When somebody lifts a 67 kg gas fryer by its tank's rim, half the weight, 330 N, tries to pull the tank's front out of the cabinet, and this piece has to hold it down. Measured back from the cabinet's front plane and down from its top, the tank offers a flat underside at 86.5 mm with two M5 weld studs 38 mm back, 10 mm long and without full thread for the first 2 mm; the front panel offers its underside at 180 mm, backed by a baffle with pilot holes for 4.2 mm screws 9 mm back. Both pairs stand 45 mm either side of the middle, the baffle reaches 16 mm back, the 1.6 mm washers for the studs are 12.7 mm across, and 2,000 are made a year.

The two fixing faces look down at different heights, so a Z-shaped strip joins them: one flange under the tank, an upright web, one flange under the panel. Both sets of fasteners then go in from below.

The web stands 22 mm back, 6 mm clear of the baffle. At the upper bend the 330 N acts on a lever of 15 mm, so 5 Nm bends a strip 120 mm wide. At 1.5 mm thickness that is 5,000 / 45 = 111 MPa, safe in stainless 430. At 1.0 mm it would be about 250 MPa, around the yield point.

The stud holes are 8 mm, which passes the weld's flange and takes up error in the welded tank; the 12.7 mm washers cover them. Sheet and washer together are 3.1 mm, so the nuts run on full thread. The screw holes are 6 mm, which also leaves some play. It is laser-cut, folded twice and tumbled.

The part in FreeCAD (millimetres):

```python
"""Tank stay."""

import FreeCAD as App
import Part
from FreeCAD import Vector

BOTH = (-1, 1)
TT = 1.5
SCREW_IN = 9
CLEAR_D = 5
STUD_HOLE = 8
PANEL_H = 180
SHELF_Z = -85
STAY_W, STAY_Y, STAY_TOP, STAY_SCREW_X, STAY_STUD_Y = 120, 22, 28, 45, 38

top = SHELF_Z - TT
down = Vector(0, 0, -1)


def near(shape, y, z):
    return min(shape.Edges, key=lambda e: e.CenterOfMass.distanceToPoint(Vector(0, y, z)))


profile = [
    (STAY_Y + STAY_TOP, top),
    (STAY_Y, top),
    (STAY_Y, -PANEL_H),
    (0, -PANEL_H),
    (0, -PANEL_H - TT),
    (STAY_Y + TT, -PANEL_H - TT),
    (STAY_Y + TT, top - TT),
    (STAY_Y + STAY_TOP, top - TT),
]
wire = Part.makePolygon([Vector(-STAY_W / 2, y, z) for y, z in profile + profile[:1]])
stay = Part.Face(wire).extrude(Vector(STAY_W, 0, 0))

# inside, then outside of the two bends
stay = stay.makeFillet(TT, [near(stay, STAY_Y, -PANEL_H), near(stay, STAY_Y + TT, top - TT)])
stay = stay.makeFillet(2 * TT, [near(stay, STAY_Y, top), near(stay, STAY_Y + TT, -PANEL_H - TT)])

holes = []
for s in BOTH:
    holes.append(Part.makeCylinder((CLEAR_D + 1) / 2, 2 * TT, Vector(s * STAY_SCREW_X, SCREW_IN, -PANEL_H), down))
    holes.append(Part.makeCylinder(STUD_HOLE / 2, 2 * TT, Vector(s * STAY_SCREW_X, STAY_STUD_Y, top), down))
stay = stay.cut(holes)

result = stay
Part.show(result)
```
